A spring-loaded bar slides across the track under an inspection trolley. At crossings a nylon shoe on its end catches behind a check rail and holds the bar back. Your part carries the shoe from the bar.

With the bar's axis as datum, looking at its end:
- The bar is 25 mm square. Its end has two M6 threads, 18 mm deep, at upper right and lower left, 5.5 mm from the axis each way.
- The shoe is 16 mm thick. Its top face is 74.5 mm below the axis, with M5 screws 21 mm to each side that reach up 10 mm.
- A damper's rod end, 8 mm wide, is screwed on with an M5 at axis height, its inner face 25 mm to the left.

The check rail pulls the shoe away from the bar's end with up to 200 N, as low as 110 mm below the axis. It works in wet and grit. We build 20 a year.

200 N at 110 mm below the axis levers the post off the bar's end. It tips about the bar's upper edge, and the lower M6 screw then takes some 1.2 kN, which it holds easily.

A flat plate does the job: 6061-T6, 15 mm thick, laser cut, then drilled and tapped in a jig. It is 50 mm wide at the bar, which puts its edge where the damper's eye needs it, and 56 mm wide at the foot, under which the shoe is screwed. At the lower screw hole the bending is about 21 N m over 1.6 cm³, or 13 MPa.

The foot's two M5 threads are 12 mm deep, in the middle of the thickness, so the shoe stands 0.5 mm proud on both faces and the rail touches nylon first. A third M5, 10 mm deep in the side edge, holds the damper. Anodising protects it from the wet.

The model, in build123d:

```python
"""Shoe post."""

from collections import namedtuple
from functools import cache
from build123d import *

X, Y, Z = Vector(1, 0, 0), Vector(0, 1, 0), Vector(0, 0, 1)
NEAR, FAR = -1, 1
SIDES = (NEAR, FAR)
FLANGE_D = 128
AXLE_Z = FLANGE_D / 2
LEG_W = 56
LEG_TOE = 26
SHOE_SCREW = 21
ROLLER_Z = 1
ROLLER_SEAT = 19
ROLLER_SPACER = 30
INSULATOR_H = 50
INSULATOR_Z = ROLLER_Z + ROLLER_SEAT + ROLLER_SPACER
GUIDE_FOOT, GUIDE_T = INSULATOR_Z + INSULATOR_H, 15
GAUGE_BAR = 25
GAUGE_Z = GUIDE_FOOT + GAUGE_BAR / 2
GUIDE_W = 50
DAMPER_EYE = (5, 18, 8, 27)
PITCH = {3: 0.5, 4: 0.7, 5: 0.8, 6: 1, 8: 1.25, 12: 1.75}
CLEAR = {3: 3.4, 4: 4.5, 5: 5.5, 6: 6.6, 8: 9}
Bore = namedtuple("Bore", "at along d depth kind blind sink", defaults=("drill", False, 0))


def drill(bores):
    """Cuts holes into the part being built. A blind one ends in the drill's point, a tapped one three pitches deeper."""
    for kind in dict.fromkeys(b[2:] for b in bores):
        d, depth, how, blind, sink = kind
        core, deep = (d - PITCH[d], depth + 3 * PITCH[d]) if how == "tap" else (d - 0.2, depth + 1) if how == "ream" else (d, depth)
        outline = [(0, 0), (sink / 2, 0), (d / 2, (sink - d) / 2)] if sink else [(0, 0), (d / 2, 0)]
        outline += [(d / 2, depth)] + [(core / 2, depth), (core / 2, deep)] * (blind and deep > depth)
        outline += [(0, deep + 0.3 * core if blind else depth)]
        tool = drill_shape(tuple(outline))
        with Locations(*[Plane(b.at, z_dir=b.along) for b in bores if b[2:] == kind]):
            add(tool, mode=Mode.SUBTRACT)


def turned(outline):
    """A solid of revolution about z from (radius, z) points."""
    with BuildPart() as part:
        with BuildSketch(Plane.XZ):
            with BuildLine():
                Polyline(*outline, close=True)
            make_face()
        revolve(axis=Axis.Z)
    return part.part


drill_shape = cache(turned)


def rounded(corners):
    """A flat outline from (x, y) or (x, y, radius) corners."""
    with BuildSketch() as sketch:
        with BuildLine():
            Polyline(*[c[:2] for c in corners], close=True)
        make_face()
        for c in corners:
            if len(c) > 2 and c[2]:
                fillet(sketch.vertices().sort_by_distance((c[0], c[1], 0))[0], c[2])
    face = sketch.face()
    return face if face.normal_at().Z > 0 else -face


def shoe_taps(toe, t):
    return [Bore((s * SHOE_SCREW, toe, t / 2), Y, 5, 12, "tap", True) for s in SIDES]


POST_SCREWS = [(s * 5.5, s * 5.5) for s in SIDES]
POST_TOE = AXLE_Z - LEG_TOE - GAUGE_Z
SHOE_POST_BORES = [Bore((-x, y, 0), Z, CLEAR[6], GUIDE_T) for x, y in POST_SCREWS] + shoe_taps(POST_TOE, GUIDE_T)
SHOE_POST_BORES += [Bore((GUIDE_W / 2, 0, GUIDE_T / 2), -X, DAMPER_EYE[0], 10, "tap", True)]

# About the bar's axis, with y up. The face at z = GUIDE_T bears on the bar's end, so x points to the left of one who looks at that end
half = [(LEG_W / 2, POST_TOE, 2), (LEG_W / 2, POST_TOE + 20, 10), (GUIDE_W / 2, POST_TOE + 30, 10), (GUIDE_W / 2, 16, 6)]
with BuildPart() as part:
    extrude(rounded(half + [(-x, y, r) for x, y, r in half[::-1]]), amount=GUIDE_T)
    drill(SHOE_POST_BORES)

result = part.part
```
